This housing of a compressed-air regulator takes up to 25 bar from the left, delivers a lower set pressure to the right, and must pass proof at 37.5 bar, 1.5 times the inlet pressure. From the middle of the pipe axis it meets G 1 1/2 nipples, 18 mm long, 60 mm to each side; an M52 × 1.5 cap 35.5 mm up; a 38 mm poppet, closing downward 4 mm up on a seat of 31.5 mm mean diameter, with a 9.92 mm stem below; a 99 mm diaphragm, sealed at 94 mm, and its bonnet 48.5 mm down, with ten M6 screws on a 108 mm circle; and G 1/4 gauge ports 55 mm to front and back, 21 mm down. The diaphragm's centre piece, its top 42.8 mm down, may rise 3 mm, a wall stands 71 mm behind the axis, and 3,000 are needed a year.

Air must enter above the valve seat and leave below it, through ports on one axis. A 5 mm deck across the middle does this: the left port opens above it, the right port below. Each passage is then a straight slide core. The thick flange and bosses suit gravity die casting in aluminium A356; threads, seat and guide are machined.

The seat's land is narrow, 31 to 32 mm, so the diameter at which the valve seals is well defined. Below it a 10 mm bore, 17.8 mm long, guides the stem. The guide's lower end lies 39.8 mm down and stops the diaphragm after its 3 mm. A 4 mm hole, 18 mm off the axis, brings outlet pressure to the diaphragm.

At 37.5 bar the diaphragm joint opens with 3.75 × π/4 × 94² = 26 kN, or 2.6 kN for each screw. The flange is 13 mm thick to hold blind threads, and at 122 mm across it clears the wall by 10 mm.

The part in build123d (millimetres):

```python
"""Regulator body."""

from collections import namedtuple
from math import floor, radians, tan
from build123d import *

UP, DOWN = (Align.CENTER, Align.CENTER, Align.MIN), (Align.CENTER, Align.CENTER, Align.MAX)
FOOT = (Align.CENTER, Align.MIN)
FLIP = Rot(180, 0, 0)
SQUEEZE = 0.2


class Ring(namedtuple("Ring", "bore cord squeeze", defaults=[SQUEEZE])):
    """An O-ring and the room that it takes."""
    gland = property(lambda s: s.bore + 2 * (1 - s.squeeze) * s.cord)
    width = property(lambda s: 1.5 * s.cord)
    lead = property(lambda s: 0.4 * s.cord)


class Thread(namedtuple("Thread", "d pitch length ring", defaults=[None])):
    """A screwed joint, measured from its shoulder; its O-ring lies in the relief of the male thread."""
    core = property(lambda s: floor(10 * (s.d - s.pitch) + 0.01) / 10)
    relief = property(lambda s: s.ring.width if s.ring else round(1.6 * s.pitch, 1))
    root = property(lambda s: s.ring.bore if s.ring else round(s.d - 1.5 * s.pitch, 1))
    tapped = property(lambda s: s.length + s.pitch / 2)
    depth = property(lambda s: s.length + 2 * s.pitch)


DRAFT, CORE_DRAFT, BLEND = 0.75, 1.25, 2
ARROW_TIP, ARROW_TAILS, ARROW_W, ARROW_H = (5, 0), [(-5, 0), (1.5, 3), (1.5, -3)], 1.5, 0.5  # the way of the air, sunk into the housing's top
PORT = Thread(47.8, 2.309, 18)  # ISO 228 G 1 1/2, for the nipples; its start is timed, so that the units screwed on beside this one stand upright when the shoulders seat
GAUGE_PORT = Thread(13.16, 1.337, 12)  # ISO 228 G 1/4
CAP_THREAD = Thread(52, 1.5, 11, Ring(49, 2.5))
FLANGE_THREAD = Thread(6, 1, 10)
HEAD_TOP = 30
BOSS_H = 3
REGULATOR_ARROW = (-46, 0)
PORT_CORE_D = 43.4
BODY_L, BODY_W, BODY_TOP, BODY_BOTTOM, BODY_BEVEL = 120, 59, 29, -41, (9, 7.5)
NECK_D, NECK_TOP, CONE_D = 65, 35.5, 102
FLANGE_D = 122
FLANGE_TOP = -35.5
FLANGE_Z = -48.5
SCREWS = 10
SCREW_PCD = 108
GAUGE_Z, GAUGE_Y, GAUGE_BOSS_D, GAUGE_SEAT_D = -21, 55, 22, 25
CHAMBER_D, DECK_TOP, DECK_T, SEAT_D, SEAT_LAND, SEAT_Z = 48.5, 2, 5, 31, 0.5, 4
INLET_WALL_X, OUTLET_WALL_X, DECK_END_X = -24.5, 30, -18.5
DOME_D, DUCT_W, GUIDE_D, GUIDE_BORE, GUIDE_TOP, SENSE_X, SENSE_D, SENSE_DEPTH = 88, 52, 20, 10, -22, 18, 4, 32
LIFT = 3
DIAPHRAGM_D = 99
DIAPHRAGM_GRIP = 1.7
BEAD_D = 94
BEAD_GROOVE_W = 3
BEAD_GROOVE_H = 1.2
RELIEF_H = 4


def lean(height, angle=DRAFT):
    return abs(height) * tan(radians(angle))


def turned(*points):
    """A solid about z from its half section (r, z); a third number rounds that corner."""
    with BuildPart() as solid:
        with BuildSketch(Plane.XZ) as half:
            with BuildLine():
                Polyline(*[p[:2] for p in points], close=True)
            make_face()
            for r, z, radius in (p for p in points if len(p) == 3):
                fillet(half.vertices().sort_by_distance((r, z, 0))[0], radius)
        revolve(axis=Axis.Z)
    return solid.part


def cored(outline):
    """The solid between an outline and the axis."""
    return turned((0, outline[0][1]), *outline, (0, outline[-1][1]))


def mouth(thread):
    """The outline of the chamfer, and of the O-ring's seat, in front of a female thread."""
    if not thread.ring:
        return [(thread.d / 2 + 0.3, 0), (thread.d / 2, -0.3)]
    r = thread.ring.gland / 2
    return [(r + lean(thread.ring.lead, 30), 0), (r, -thread.ring.lead), (r, -thread.ring.width), (thread.d / 2, -thread.ring.width)]


def socket(thread, depth=None):
    """The room of a female thread below z = 0: tapped through to depth, or blind with a run-out."""
    if depth:
        return cored([*mouth(thread), (thread.d / 2, -depth)])
    return cored([*mouth(thread), (thread.d / 2, -thread.tapped), (thread.core / 2, -thread.tapped), (thread.core / 2, -thread.depth)])


def arch(width, height, radius, length, angle=DRAFT):
    """A bar along x that stands on z = 0, with drafted sides and rounded upper edges."""
    with BuildPart() as bar:
        with BuildSketch(Plane.YZ) as section:
            Trapezoid(width, height, 90 - angle, align=FOOT)
            if radius:
                fillet(section.vertices().group_by(Axis.Y)[-1], radius)
        extrude(amount=length / 2, both=True)
    return bar.part


def duct(width, length):
    """A passage's wall inside a casting: half round below the pipe's axis, drafted up to the roof."""
    rise = HEAD_TOP + width / 2
    return Pos(0, 0, HEAD_TOP) * Rot(180, 0, 0) * arch(width + 2 * lean(HEAD_TOP, CORE_DRAFT), rise, width / 2 - 0.1, length, CORE_DRAFT)


def ends(length):
    """The inlet's and the outlet's face, z pointing out."""
    return [Location((side * length / 2, 0, 0), (0, side * 90, 0)) for side in (-1, 1)]


def port_core(*steps):
    """A slide's core below a port's face: the port, then further (diameter, depth) steps."""
    outline, start = [], 0
    for d, depth in steps:
        outline += [(d / 2, -start), (d / 2 - lean(depth - start, CORE_DRAFT), -depth)]
        start = depth
    return cored(outline)


def port_boss(d, face):
    return cored([(face / 2, 0), (d / 2, -BOSS_H), (d / 2, -2 * BOSS_H)])


def arrow():
    with BuildPart() as mark:
        with BuildSketch():
            for tail in ARROW_TAILS:
                SlotArc(Edge.make_line(tail, ARROW_TIP), ARROW_W)
        extrude(amount=-ARROW_H)
    return mark.part


def blended(block, body, above):
    """A block and a round body as one casting, blended where they meet above a height."""
    both = block + body
    return both.fillet(BLEND, [edge for edge in new_edges(block, body, combined=both) if edge.center().Z > above])


def drilled(d, depth):
    """A hole below z = 0 that ends in the drill's point."""
    return turned((0, 0), (d / 2, 0), (d / 2, -depth), (0, -depth - 0.3 * d))


DECK_UNDER = DECK_TOP - DECK_T
RELIEF_TOP = FLANGE_Z + DIAPHRAGM_GRIP + RELIEF_H
GUIDE_Z = RELIEF_TOP + LIFT  # the stem's guide stops the diaphragm
CAP_RUN_OUT = [(CAP_THREAD.core / 2, NECK_TOP - CAP_THREAD.depth), (CAP_THREAD.core / 2 - 2, NECK_TOP - CAP_THREAD.depth - 3.5)]
SEAT_BORE = [(SEAT_D / 2 + 2.5, SEAT_Z + 1.5), (SEAT_D / 2 + 2.5, SEAT_Z), (SEAT_D / 2, SEAT_Z, 0.2), (SEAT_D / 2, DECK_UNDER - 2)]
SEAT_FOOT = (SEAT_D / 2 + SEAT_LAND + SEAT_Z - DECK_TOP + 0.3, DECK_TOP - 0.3)  # of the cone that leaves a narrow land
GUIDE_LEAD_D, GUIDE_LEAD_Z = GUIDE_BORE + 4, GUIDE_TOP + lean(2, 60)  # for the stem's O-ring
GAUGE_FACES = [Location((0, side * GAUGE_Y, GAUGE_Z), (-side * 90, 0, 0)) for side in (-1, 1)]


def regulator_cores():
    """The inlet's core ends above the deck, the outlet's below it."""
    inlet, outlet = ends(BODY_L)
    far, slope = PORT_CORE_D, lean(OUTLET_WALL_X - DECK_END_X, CORE_DRAFT)
    with BuildPart() as deck:
        with BuildSketch(Plane.XZ):
            Polygon((INLET_WALL_X, -far), (DECK_END_X, -far), (DECK_END_X, DECK_UNDER - slope), (OUTLET_WALL_X, DECK_UNDER),
                    (OUTLET_WALL_X, far), (DECK_END_X, far), (DECK_END_X, DECK_TOP + 0.7), (INLET_WALL_X, DECK_TOP + 0.5), align=None)
        extrude(amount=far, both=True)
    return [inlet * port_core((PORT_CORE_D, BODY_L / 2 + DECK_END_X)) - deck.part, outlet * port_core((PORT_CORE_D, BODY_L / 2 - DECK_END_X)) - deck.part]


def regulator_casting():
    height, seat = BODY_TOP - BODY_BOTTOM, SEAT_D / 2
    with BuildPart() as room:  # over the diaphragm
        add(cored([(DOME_D / 2, FLANGE_Z), (DOME_D / 2 - 0.4, FLANGE_TOP + 2, 6), (DUCT_W / 2 + 4, -8, 2)]))
        add(duct(DUCT_W, BODY_L), mode=Mode.SUBTRACT)
        add(cored([(GUIDE_D / 2, GUIDE_Z, 1.5), (GUIDE_D / 2 + 1, -DUCT_W / 3)]), mode=Mode.SUBTRACT)
    with BuildPart() as block:
        with BuildSketch(Plane.XY.offset(BODY_BOTTOM)):
            Rectangle(BODY_L - 2 * BOSS_H + 2.5, BODY_W)
        extrude(amount=height, taper=DRAFT)
        chamfer(block.edges().filter_by(Axis.X).group_by(Axis.Z)[-1], *BODY_BEVEL, reference=block.faces().sort_by(Axis.Z)[-1])
        fillet([edge for edge in block.edges() if abs(edge.center().X) > 1 and edge.center().Z > FLANGE_TOP], 1.2)
    neck = cored([(FLANGE_D / 2 - lean(FLANGE_Z - BODY_BOTTOM, 1.5), FLANGE_Z), (FLANGE_D / 2, BODY_BOTTOM), (FLANGE_D / 2 - 0.2, FLANGE_TOP, 1.5),
                  (CONE_D / 2, FLANGE_TOP, 2), (NECK_D / 2, 0, 10), (NECK_D / 2 - lean(NECK_TOP, 1), NECK_TOP, 1)])
    with BuildPart() as body:
        add(blended(block.part, neck, FLANGE_TOP + 0.2))
        with Locations(*ends(BODY_L)):
            add(port_boss(BODY_W - 2.5, BODY_W - 2.5 - 2 * BOSS_H))
        with Locations((0, 0, FLANGE_TOP)):  # the gauge bosses, with stock and draft on their ends
            add(Rot(0, 0, 90) * arch(GAUGE_BOSS_D + 1, GAUGE_Z + GAUGE_BOSS_D / 2 - FLANGE_TOP, GAUGE_BOSS_D / 2 - 0.2, FLANGE_D, 2)
                & arch(2 * GAUGE_Y + 3.5, height, 0, FLANGE_D, 1.5))
        add(cored([(CHAMBER_D / 2, NECK_TOP), (CHAMBER_D / 2 - 1, DECK_TOP, 2), (seat + 3.3, DECK_TOP), (seat + 1.5, SEAT_Z + 1),
                   (seat - 1, SEAT_Z + 1), (seat - 1.4, DECK_UNDER - 2)]), mode=Mode.SUBTRACT)  # the poppet's chamber and seat
        add([room.part, *regulator_cores()], mode=Mode.SUBTRACT)
    return body.part


def washer(d, hole, thickness):
    with BuildPart() as ring:
        Cylinder(d / 2, thickness, align=UP)
        Hole(hole / 2)
    return ring.part


with BuildPart() as body:
    add(regulator_casting())
    with Locations(*ends(BODY_L)):
        add(socket(PORT), mode=Mode.SUBTRACT)
    add([Pos(0, 0, NECK_TOP) * socket(CAP_THREAD), cored(CAP_RUN_OUT)], mode=Mode.SUBTRACT)
    add([cored(SEAT_BORE), turned(SEAT_FOOT, *((SEAT_FOOT[0] + side * 3, SEAT_FOOT[1] + 3) for side in (1, -1)))], mode=Mode.SUBTRACT)
    add([cored([(GUIDE_LEAD_D / 2, GUIDE_LEAD_Z), (GUIDE_BORE / 2, GUIDE_TOP)]), Pos(*REGULATOR_ARROW, BODY_TOP) * arrow()], mode=Mode.SUBTRACT)
    with Locations(*GAUGE_FACES):
        Cylinder(GAUGE_SEAT_D / 2, 3, align=UP, mode=Mode.SUBTRACT)
        add([socket(GAUGE_PORT, GAUGE_PORT.depth), drilled(GAUGE_PORT.core, GAUGE_PORT.depth + 5)], mode=Mode.SUBTRACT)
    with Locations(Location((0, 0, FLANGE_Z), (180, 0, 0))):  # from below
        Cylinder(DIAPHRAGM_D / 2 + 0.5, DIAPHRAGM_GRIP, align=DOWN, mode=Mode.SUBTRACT)
        add(FLIP * washer(BEAD_D + BEAD_GROOVE_W, BEAD_D - BEAD_GROOVE_W, DIAPHRAGM_GRIP + BEAD_GROOVE_H), mode=Mode.SUBTRACT)
        add([drilled(GUIDE_BORE, SENSE_DEPTH), Pos(SENSE_X, 0) * drilled(SENSE_D, SENSE_DEPTH)], mode=Mode.SUBTRACT)
        with PolarLocations(SCREW_PCD / 2, SCREWS):
            add(socket(FLANGE_THREAD), mode=Mode.SUBTRACT)

result = body.part
```
